A sewer camera stands on two runners, and this leg joins one of them to the clamp round the camera. It slopes 38° below level. Along that slope from the camera's axis, the clamp offers a stop at 48 mm and two M6 screws at 60 mm, 36 mm apart; the runner has two M6 studs at 271 mm, 46 mm apart, on a flat 71.6 mm long. The pipe's wall limits the leg to 280 mm. Tow ropes press the runner, whose middle lies 177 mm below the camera's axis, level inward with 310 N. Crews exchange legs in the field for other pipe sizes and should not have to take small screws out. It works in grit and sewage and gets knocked; 40 are made a year.

A flat plate does this job, so the leg is laser-cut from 8 mm 7075-T6 and anodised. The ropes bend it most at the clamp's screws, 137 mm above the runner's middle: 310 N × 137 mm = 42 N m. The two slots leave 49.8 mm of width, which gives about 80 MPa. A softer alloy would carry that too; 7075 adds margin against knocks.

The inner end has two 6.6 mm slots, open toward the camera. With the screws loosened the leg draws straight off, and a new one slides in until it butts on the stop at 48 mm.

The leg is 63 mm wide and widens to 71 mm at its foot, to fill the runner's flat and leave metal beside the studs' holes. It ends at 278 mm, short of the pipe's wall. The studs' holes lie close to that end, so they are drilled. A 36 × 8 mm slot sits near mid-length.

The model, in OpenSCAD:

```openscad
// Leg. Along x from the camera's axis, its upper face on z = 0.

$fn = 96;

CLEAR_6 = 6.6; // clearance hole
LEG_W = 63;
LEG_T = 8;
LEG_FROM = 48; // its ends count from the camera's axis
LEG_TO = 278; // the tip stays inside the runner's track
LEG_FOOT_W = 71;
LEG_FLARE = [248, 262]; // it widens to its foot between these two distances from the axis
LEG_BLEND = 30;
LEG_CORNER = 2;
LEG_BOLTS = [-23, 23]; // across the leg
LEG_SLOT_TO = 79;
LEG_SLOTS = [-18, 18];
LEG_WINDOW = [156, 36, 8]; // middle, length, width
RUNNER_AT = 271;

eps = 0.01;

// x, y, corner radius
edge = [
    [LEG_FROM, LEG_W / 2, LEG_CORNER],
    [LEG_FLARE[0], LEG_W / 2, LEG_BLEND],
    [LEG_FLARE[1], LEG_FOOT_W / 2, LEG_BLEND],
    [LEG_TO, LEG_FOOT_W / 2, LEG_CORNER]
];

function unit(v) = v / norm(v);

// Arc of radius r that rounds the corner p between its neighbours a and b
function corner_arc(a, p, b, r, steps = 24) =
    let (
        u = unit(a - p),
        v = unit(b - p),
        half = acos(u * v) / 2,
        centre = p + unit(u + v) * r / sin(half),
        start = p + u * r / tan(half) - centre,
        from = atan2(start[1], start[0]),
        sweep = sign(cross(v, u)) * (180 - 2 * half)
    )
    [for (i = [0:steps])
        centre + r * [cos(from + sweep * i / steps), sin(from + sweep * i / steps)]];

module rounded_polygon(corners) {
    n = len(corners);
    xy = [for (c = corners) [c[0], c[1]]];
    polygon([
        for (i = [0:n - 1])
            each corner_arc(xy[(i + n - 1) % n], xy[i], xy[(i + 1) % n], corners[i][2])
    ]);
}

module slot(length, width) {
    hull()
        for (x = [-1, 1] * (length - width) / 2)
            translate([x, 0]) circle(d = width);
}

module outline() {
    rounded_polygon([
        for (c = edge) [c[0], -c[1], c[2]],
        for (i = [len(edge) - 1:-1:0]) edge[i]
    ]);
}

module leg() {
    difference() {
        translate([0, 0, -LEG_T])
            linear_extrude(LEG_T) outline();

        translate([0, 0, -LEG_T - eps])
            linear_extrude(LEG_T + 2 * eps) {
                for (y = LEG_SLOTS)
                    translate([LEG_FROM, y])
                        slot(2 * (LEG_SLOT_TO - LEG_FROM) + CLEAR_6, CLEAR_6);
                translate([LEG_WINDOW[0], 0])
                    slot(LEG_WINDOW[1], LEG_WINDOW[2]);
                for (y = LEG_BOLTS)
                    translate([RUNNER_AT, y]) circle(d = CLEAR_6);
            }
    }
}

leg();
```
